- Passes a fingertip's push from a toy drone's roof down to a switch on the circuit board.
- It must not switch the drone on when a bag's wall or a hand lies flat on the roof, and must never hold the switch in by itself.
- Datum: the roof's outer surface, depths downwards.
- Roof hole: 7.35 mm across, with a guiding collar that ends at 2.7 mm.
- Switch: plunger 2.2 mm across, top at 9.4 mm, travel 0.2 mm, force 1.6 N.
- It is dropped in from inside the upturned roof before the board is screwed on, and may not fall out afterwards.
- Outdoor use, dry days.
- 200,000 a year.

A flat surface can't press what lies below it, so the top sits 0.3 mm under the roof. A fingertip bulges into a 7 mm opening easily enough to add the switch's 0.2 mm.

The cap is 7.0 mm across, which leaves just under 0.2 mm all round in the hole. The collar guides it, so it doesn't jam when pressed off centre. Below the collar a flange of 9.2 mm keeps it from falling out. The flange rests 0.3 mm clear of the collar: the button lies on the plunger by its own weight and nothing pushes it down.

It is one ABS moulding. The cap is hollow with walls of about 1 mm, because a solid plug of 7 mm would sink at the visible face. A stem 1.8 mm across runs down the middle to the plunger, 9.1 mm below the top. It is a cross of two ribs, 0.4 mm thick at the plunger and, with their draft, just under 0.6 mm where they meet the 1 mm top. A round stem would be 2.0 mm thick there and leave a shallow sink mark in the middle of the visible face. The top edge has a 0.3 mm chamfer.

CAD program (FreeCAD, mm):

```python
"""Power button. Its top lies under the roof's, so that a hand round the body or the bag's wall doesn't press it.

Heights run upwards from the ground under the drone's feet; the roof's outer surface is at TOP.
"""

import math
import FreeCAD as App
import Part
from FreeCAD import Vector

WALL = 1.0
RIB_DRAFT = math.tan(math.radians(0.6))
TOP = 34.0
BOARD_T = 0.8
FLIGHT_Z = 21.3
BUTTON_D = 7.0
BUTTON_SUNK = 0.3
BUTTON_FLANGE_Z = 31.0
SWITCH_H = 2.5


def post(x, y, d, root, tip):
    """A boss or cored hole that has its diameter at the tip and widens toward the root."""
    height = abs(tip - root)
    return Part.makeCone(d / 2 + height * RIB_DRAFT, d / 2, height, Vector(x, y, root), Vector(0, 0, tip - root))


def pin(x, y, d, z0, z1):
    return Part.makeCylinder(d / 2, z1 - z0, Vector(x, y, z0))


def rect(x, y, z):
    """A rectangle's wire, centred on the z axis."""
    corners = [(-x / 2, -y / 2), (x / 2, -y / 2), (x / 2, y / 2), (-x / 2, y / 2), (-x / 2, -y / 2)]
    return Part.makePolygon([Vector(px, py, z) for px, py in corners])


def rib(x, y, root, tip):
    """A rib on the z axis that measures x by y at its tip and widens toward the root."""
    wider = 2 * abs(tip - root) * RIB_DRAFT
    return Part.makeLoft([rect(x, y, tip), rect(x + wider, y + wider, root)], True, True)


plunger, top = FLIGHT_Z + BOARD_T + SWITCH_H, TOP - BUTTON_SUNK
button = post(0, 0, BUTTON_D, BUTTON_FLANGE_Z, top)
button = button.makeChamfer(0.3, [e for e in button.Edges if e.BoundBox.ZMin > top - 0.01])
button = button.fuse(pin(0, 0, BUTTON_D + 2.2, BUTTON_FLANGE_Z - WALL, BUTTON_FLANGE_Z)).removeSplitter()
button = button.cut(post(0, 0, BUTTON_D - 2 * WALL, BUTTON_FLANGE_Z - WALL, top - WALL))
# the stem is a cross of thin ribs, so that the top doesn't sink over it
button = button.multiFuse([rib(x, y, top - WALL / 2, plunger) for x, y in ((1.8, 0.4), (0.4, 1.8))])

result = button.removeSplitter()
Part.show(result)
```
